We need the top of a welded pedestal that carries a 270 kg robot arm. Measure from the swivel axis, at the upper face.

Below stand four legs of 100 x 100 x 4 mm square tube, centred at ±180 mm both ways. Above sits the arm's foot, 375 mm square and 25 mm thick, held by four M16 x 45 screws at ±167.5 mm with 3 mm washers. Two locating pins with 12 mm shanks, 14 mm long, stand at x ±130, y −170 and must be true to 0.05 mm.

Fifteen cap screws inside the arm's base, their heads within a 138 mm circle, have to be reached from below with a key.

The arm tilts the foot with up to 3,000 N m. The hall is dusty and wiped down wet. Quantity: 1,500 a year.

Each M16 hole lies over the inside of a closed leg, where nobody can hold a nut. The thread therefore has to be in the plate, and that sets its thickness. An M16 x 45 screw leaves 45 − 25 − 3 = 17 mm for the thread, so I take 20 mm plate and tap it through. The pull is 3,000 / (2 x 0.335) = 4.5 kN a screw, which 17 mm of M16 thread in S235 carries easily.

The plate is 460 mm square, flush with the legs' outer faces, and its 6 mm corners follow the tubes. The foot's corners bear over the legs, so the middle does little work and can be opened: a 150 mm hole leaves 6 mm round the circle of screw heads.

Plasma cutting is enough for the outline. The two pin holes are reamed only after the pedestal is welded, because welding would pull them out of place. They are blind, and the pins press in from above. Paint protects the rest.

CAD program (FreeCAD, mm):

```python
"""Pedestal top, about the swivel axis. Its underside is at z = 0, and the upper face, from which the brief measures, at z = 20."""

import math
import FreeCAD as App
import Part
from FreeCAD import Vector

STAND_W = 460
STAND_TOP = 20
TUBE_R = 6
ANCHORS = [(-167.5, -167.5), (167.5, -167.5), (167.5, 167.5), (-167.5, 167.5)]
ANCHOR_D = 16
FOOT_PINS = [(130, -170), (-130, -170)]
PIN_D = 12
PIN_SHANK = 14

plate = Part.makeBox(STAND_W, STAND_W, STAND_TOP, Vector(-STAND_W / 2, -STAND_W / 2, 0))
corners = [e for e in plate.Edges if abs(e.BoundBox.ZLength - STAND_TOP) < 0.01]
plate = plate.makeFillet(TUBE_R, corners)

# the hole lets a key reach the cap screws inside the arm's base
tools = [Part.makeCylinder(150 / 2, STAND_TOP + 2, Vector(0, 0, -1))]

for x, y in ANCHORS:
    tools.append(Part.makeCylinder(ANCHOR_D / 2, STAND_TOP + 2, Vector(x, y, -1)))

# The drill that starts the reamed holes, and how deep its full diameter goes.
drill, depth = PIN_D - 0.2, PIN_SHANK + 1
point = drill / 2 * math.tan(math.radians(20))

for x, y in FOOT_PINS:
    tools.append(Part.makeCylinder(PIN_D / 2, PIN_SHANK + 1, Vector(x, y, STAND_TOP - PIN_SHANK)))
    tools.append(Part.makeCylinder(drill / 2, depth, Vector(x, y, STAND_TOP - depth)))
    tools.append(Part.makeCone(0, drill / 2, point, Vector(x, y, STAND_TOP - depth - point)))

result = plate
for tool in tools:
    result = result.cut(tool)
result = result.removeSplitter()
Part.show(result)
```
